**Job:** at each end of a prosthetic knee's axle, stop the axle from turning in its plastic housing, and give the brake's disc spring a hard seat.

**Datum:** the housing boss's end face; depths run inward.

- The boss has a round recess, 20.5 mm across and 2.0 mm deep, with four notches 3.3 mm wide at 45° to the leg, open to the boss's rim at 12 mm radius.
- The axle is 9.95 mm across, with two flats 8.5 mm apart. The flats run from 0.7 to 2.5 mm depth.
- A disc spring 20 mm across lies on the part and must be centred by the recess.
- Spring force is up to 250 N. Bush friction can turn the axle with about 2 N m when the wearer sits down heavily; assume one end takes it all.
- Salt water and sand get in.
- 3,000 a year.

The shape is flat and has to be hard enough for a spring's edge, so it is laser-cut from stainless 301 spring strip, then tumbled and passivated. No tool is needed.

Thickness is 1.5 mm. In a recess 2.0 mm deep this leaves a 0.5 mm rim to centre the disc spring, and it still overlaps 1.3 mm of the axle's flats.

The disc is 20.2 mm across, with 0.15 mm of play all round. Its bore follows the axle with nearly the same play: 10.3 mm round and 8.8 mm across the flats.

Four lugs, 3 mm wide, reach 11.5 mm radius, just inside the boss's rim. At about 10.9 mm radius they share 2 N m as 46 N each, which spreads the load round the plastic. Their corners are rounded 0.4 mm.

CAD program (build123d, mm):

```python
"""Thrust washer. z = 0 is its inner face, on the recess's floor, 2.0 below the boss's end face; z points outward."""

from build123d import *

AXLE_D = 10
THRUST_D, THRUST_T, THRUST_PLAY, THRUST_LUGS, THRUST_LUG_W, THRUST_LUG_R = 20.2, 1.5, 0.15, 4, 3, 11.5
AXLE_FLATS = 8.5
CUT = Mode.SUBTRACT

with BuildSketch() as bore:
    Circle(AXLE_D / 2 + THRUST_PLAY)
    Rectangle(AXLE_FLATS + 2 * THRUST_PLAY, THRUST_D, mode=Mode.INTERSECT)
with BuildPart() as washer:
    with BuildSketch():
        Circle(THRUST_D / 2)
        with PolarLocations(THRUST_LUG_R - 2, THRUST_LUGS, start_angle=45):
            RectangleRounded(4, THRUST_LUG_W, 0.4)
        add(bore.sketch, mode=CUT)
    extrude(amount=THRUST_T)

result = washer.part
```
